Design the fuselage frame behind the landing strut of a 58 kg drone. It also holds the parachute's rear anchor.

Heights are from the fuselage's datum, 3 mm above the wing root's trailing edge, on the centreline.
- Fuselage inside: about 233 mm wide, from +3 to −291 mm.
- Anchor on the front face: three M8 screws at −18, −43 and −68 mm, pulling up with 3.6 kN and forward with 1.4 kN.
- Strut socket, from the front: two tenons 36 mm square, at −165 and −240 mm, pushing up with 3.3 kN together.
- Four lengthwise strips, 6 mm thick and 20 mm wide, along the walls; undersides at −68 and −192 mm.
- Belly keel: 44 mm wide, top at −276 mm.
- Battery on the rear face: two M4 screws 88 mm apart, at −125 mm.
- Wiring passes along the left wall and below the wing.
- 200 a year.

Most of the load here lies in the plane of the frame, which suits a flat plate. Birch plywood, 9 mm thick, is laser-cut with all its slots in one pass, then drilled and varnished against damp.

The thickness follows from bearing pressure. The anchor's 3.6 kN on three 8 mm screws gives 17 MPa; its forward pull has still to be tested. The strut's 3.3 kN on two 36 mm tenons gives 5 MPa.

The outline stays 0.15 mm inside the skin for glue. Slots for strips, keel and tenons have about 0.2 mm of play, so the fuselage frame locates itself before bonding. The anchor holes are 9 mm; the battery's are 5.5 mm for M4 T-nuts.

A 16 × 70 mm window passes the loom on the left. Two 40 mm windows lie beside the anchor, and the left one takes the wing's leads. These three windows have rounded corners.

The model, in CadQuery:

```python
"""Middle bulkhead."""

import math
import cadquery as cq

SIDES = (1, -1)
CLEAR = {3: 3.4, 4: 4.5, 5: 5.5, 6: 6.6, 8: 9, 10: 10.5}
SEAM, BOND, SLOT = 0.08, 0.15, 0.2  # half a skin's bond line; bond line of what lies inside; play of a tab in its slot
PLY = 6
BULKHEAD = 9
HULL = ((-1222, 5, -48, -64, 2, 2), (-1212, 16, -30, -86, 2, 2), (-1182, 30, -14, -118, 2.2, 2.1), (-1110, 48, -3, -168, 2.8, 2.4),
        (-980, 68, -2, -220, 3.3, 2.7), (-760, 91, 2, -263, 3.8, 3), (-490, 110, 6, -294, 4.4, 3.3), (-250, 118, 7, -294, 4.8, 3.3),
        (0, 120, 6, -294, 5.4, 3.3), (364, 117, 2, -294, 4.3, 3.3), (560, 109, -6, -264, 3, 2.7), (790, 94, -20, -204, 2.1, 2.1))
BELLY = -294
HULL_WALL = 2.75
HULL_DRAFT = 3
MIDDLE_Y = -58
UPPER_Z, LOWER_Z, LONGERON = -68, -192, 20
LOOM_X = 95
LOOM_Z = -125
LOOM_WAY = (16, 70)
KEEL_W = 44
KEEL_H = 15
TENON = 36
TENON_ZS = (-165, -240)
T_NUTS = {4: (5.5, 5, 15, 1), 6: (7.5, 9, 19, 1.4), 8: (10, 11, 22, 1.5)}  # barrel across and long, flange across and thick
ANCHOR_TOPS = (4, 27)
ANCHOR_BOLT_DROPS = (45, 70, 95)
STOP_BATTERY = (74, 38, 24)
STOP_BATTERY_Z = -125


def sin(degrees):
    return math.sin(math.radians(degrees))


def cos(degrees):
    return math.cos(math.radians(degrees))


def tan(degrees):
    return math.tan(math.radians(degrees))


def steps(first, last, count):
    return [first + (last - first) * k / count for k in range(count + 1)]


def solve(rising, low, high):
    """Where a rising function is nought."""
    for _ in range(32):
        middle = (low + high) / 2
        low, high = (middle, high) if rising(middle) < 0 else (low, middle)
    return middle


def across(y):
    """The plane of a bulkhead, seen from behind; it is extruded by minus its thickness."""
    return cq.Workplane("XZ", origin=(0, y, 0))


def station(rows, at):
    """The sizes at that place, on curves that pass through the rows and never overshoot them."""
    rates = [[(v - u) / (b[0] - a[0]) for u, v in zip(a, b)] for a, b in zip(rows, rows[1:])]
    slopes = [rates[0], *([2 * p * q / (p + q) if p * q > 0 else 0 for p, q in zip(a, b)] for a, b in zip(rates, rates[1:])), rates[-1]]
    k = min(max(sum(r[0] <= at for r in rows) - 1, 0), len(rows) - 2)
    h = rows[k + 1][0] - rows[k][0]
    t = (at - rows[k][0]) / h
    return [(1 + 2 * t) * (1 - t) ** 2 * a + t * (1 - t) ** 2 * h * p + t * t * (3 - 2 * t) * b + t * t * (t - 1) * h * q
            for a, b, p, q in zip(rows[k], rows[k + 1], slopes[k], slopes[k + 1])]


def hull_skin(y, turn):
    """x and z of the right side, turn degrees round from the top seam."""
    _, half, top, bottom, upper, lower = station(HULL, y)
    full = upper if turn < 90 else lower
    reach = (abs(sin(turn)) ** full + abs(cos(turn)) ** full) ** (-1 / full)
    x = half * reach * sin(turn)
    return x, (top + bottom) / 2 + ((top - bottom) / 2 - x * tan(HULL_DRAFT)) * reach * cos(turn)


def hull_normal(y, turn):
    turn = min(max(turn, 0.1), 179.9)
    (x0, z0), (x1, z1), (x2, z2), (x3, z3) = hull_skin(y, turn - 0.05), hull_skin(y, turn + 0.05), hull_skin(y - 0.5, turn), hull_skin(y + 0.5, turn)
    normal = (z0 - z1, (z1 - z0) * (x3 - x2) - (x1 - x0) * (z3 - z2), x1 - x0)
    return [v / math.hypot(*normal) for v in normal]


def hull_point(y, turn, inset=0):
    (x, z), (nx, _, nz) = hull_skin(y, turn), hull_normal(y, turn)
    return x - inset * nx / (nx * nx + nz * nz), z - inset * nz / (nx * nx + nz * nz)


def hull_side(y, inset=0):
    """The right half of a section, from seam to seam."""
    points = [hull_point(y, turn, inset) for turn in steps(0, 180, 30)]
    return [(0, points[0][1]), *points[1:-1], (0, points[-1][1])]


def hull_width(y, z, inset=0):
    return hull_point(y, solve(lambda turn: z - hull_point(y, turn, inset)[1], 0, 180), inset)[0]


KEEL_FLOOR = BELLY + HULL_WALL + BOND


def longeron_edge(y, z):
    return min(hull_width(y, level, HULL_WALL + BOND + SEAM / 2) for level in (z, z + PLY))


def bulkhead(y, thickness):
    right = hull_side(y, HULL_WALL + BOND)
    left = [(-x, z) for x, z in right[::-1]]
    knots = list(range(len(right)))
    body = across(y).spline(right, parameters=knots).spline(left, parameters=knots).wire().extrude(-thickness)
    for z in (UPPER_Z, LOWER_Z):
        root = min(longeron_edge(at, z) for at in (y, y + thickness)) - LONGERON - SLOT
        body = body.cut(
            across(y)
            .pushPoints([(side * (root + 30), z + PLY / 2) for side in SIDES])
            .rect(60, PLY + SLOT)
            .extrude(-thickness)
        )
    keel_top = KEEL_FLOOR + KEEL_H + SLOT / 2
    return body.cut(
        across(y).center(0, (BELLY + keel_top) / 2).rect(KEEL_W + SLOT, keel_top - BELLY).extrude(-thickness)
    )


def windows(places, wide, high, corner=0):
    """Cutters for windows through the bulkhead, by their middles."""
    cutters = across(MIDDLE_Y).pushPoints(places).rect(wide, high).extrude(-BULKHEAD)
    return cutters.edges("|Y").fillet(corner) if corner else cutters


def holes(places, d):
    """Cutters for holes through the bulkhead, by their middles."""
    return across(MIDDLE_Y).pushPoints(places).circle(d / 2).extrude(-BULKHEAD)


def unit_lugs(size):
    """Where a boxed unit's two screws are, along its length."""
    return [side * (size[0] / 2 + 7) for side in SIDES]


result = (
    bulkhead(MIDDLE_Y, BULKHEAD)
    .cut(windows([(-LOOM_X, LOOM_Z)], *LOOM_WAY, 7))
    .cut(windows([(0, z) for z in TENON_ZS], TENON + SLOT, TENON + SLOT))
    .cut(windows([(side * 52, -85) for side in SIDES], 40, 40, 14))
    .cut(holes([(0, ANCHOR_TOPS[1] - drop) for drop in ANCHOR_BOLT_DROPS], CLEAR[8]))
    .cut(holes([(x, STOP_BATTERY_Z) for x in unit_lugs(STOP_BATTERY)], T_NUTS[4][0]))
)
```
